- Guards a motor's cooling fan, lets air in from behind, and turns it forward along the motor's 168 mm shell.
- Datum: the rear face of the motor's end shield, and the axis.
- Fan: 136 mm in diameter, from 4.5 to 18.5 mm behind the face. The shaft ends 22.5 mm behind it.
- Three lugs on the shield, 16 mm wide, reach out to 181 mm diameter. M4 holes at the top and every 120 degrees, 8.5 mm in front of the face.
- A grease nipple 15 degrees from the top, to the right seen from behind, 6 mm in front of the face, must take a coupler 15 mm across. A relief plug lies opposite it.
- A 12 mm test finger must not reach the fan.
- Room: 80 mm behind the face.
- Indoors, damp; 3,000 a year.

I want a closed cup with holes only where air, a screw or a tool goes in. Drawn from 1.5 mm DC01 it is one piece. At 184 mm across and 40.5 mm deep, with a 22 mm corner radius, it comes out in a single stroke. Grille, screw holes and notches are pierced afterward, so the draw cannot distort them.

The inside is 181 mm, to sit on the lugs. Round the shell that leaves a 6.5 mm gap, about 3,250 mm² between the lugs, for the air to leave.

The grille should not throttle it. Two rings of radial slots, 36 of 26 mm and 18 of 19 mm, open about 4,900 mm². All are 4 mm wide, so no finger enters. The grille's inside clears the shaft's end by 2 mm.

Two notches, 16 mm wide, run in from the rim: one lets the coupler onto the nipple, the other frees the relief plug.

CAD program (build123d, mm):

```python
"""Cowl. A drawn cup; z = 0 is the outside of its grille, 26 mm behind the shield's face. Z points forward, and Y up.
Sizes that end in _X are places along the motor's axis, on a scale that has the shield's face at -368."""

import math
from build123d import *

COWL_RIM_X = -353.5
REAR_NIPPLE_X = -362
REAR_NIPPLE_ANGLE = 105
M4_CLEAR = 4.8
COWL_D, COWL_LENGTH, COWL_SHEET, COWL_CORNER = 184, 40.5, 1.5, 22
COWL_SCREW_X, COWL_SCREWS, COWL_NOTCH = -359.5, 3, 16
GRILLE, GRILLE_SLOT = [(54, 36, 26), (28.5, 18, 19)], 4  # rings of slots: radius, count, length


def polar(radius, angle):
    return radius * math.cos(math.radians(angle)), radius * math.sin(math.radians(angle))


def pattern(count, first):
    """Angles at even steps round the axis."""
    return [first + k * 360 / count for k in range(count)]


def radial(angle, radius, z):
    """A plane that faces outward from the axis; its X lies along the axis."""
    return Plane((*polar(radius, angle), z), x_dir=(0, 0, 1), z_dir=(*polar(1, angle), 0))


def outline(corners, plane=Plane.XZ):
    """A face through corners (u, v) or (u, v, radius). On the default plane they are (r, z), to be revolved about Z."""
    with BuildSketch() as sketch:
        with BuildLine():
            Polyline(*[corner[:2] for corner in corners], close=True)
        make_face()
        for u, v, radius in [corner for corner in corners if len(corner) == 3]:
            fillet(sketch.vertices().sort_by_distance((u, v, 0))[0], radius)
    face = sketch.face()
    return plane * (face if face.normal_at().Z > 0 else -face)


COWL_ANGLES = pattern(COWL_SCREWS, 90)
GREASE_ANGLES = pattern(2, 90)

r, t, base = COWL_D / 2, COWL_SHEET, COWL_RIM_X - COWL_LENGTH
with BuildPart() as cowl:
    revolve(outline([(0, 0), (r, 0, COWL_CORNER), (r, COWL_LENGTH), (r - t, COWL_LENGTH), (r - t, t, COWL_CORNER - t), (0, t)]), Axis.Z)
    with BuildSketch():  # grille
        for radius, count, length in GRILLE:
            with PolarLocations(radius, count):
                SlotOverall(length, GRILLE_SLOT)
    extrude(amount=t + 1, mode=Mode.SUBTRACT)
    with BuildSketch(*[radial(angle, r, COWL_SCREW_X - base) for angle in COWL_ANGLES]):
        Circle(M4_CLEAR / 2)
    extrude(amount=-3, mode=Mode.SUBTRACT)
    # A notch lets the grease gun onto the nipple
    with BuildSketch(*[radial(angle, r, COWL_LENGTH) for angle in GREASE_ANGLES]):
        with Locations((0, polar(r, REAR_NIPPLE_ANGLE)[0])):
            SlotCenterToCenter(2 * (COWL_RIM_X - REAR_NIPPLE_X), COWL_NOTCH)
    extrude(amount=-10, mode=Mode.SUBTRACT)

result = cowl.part
```
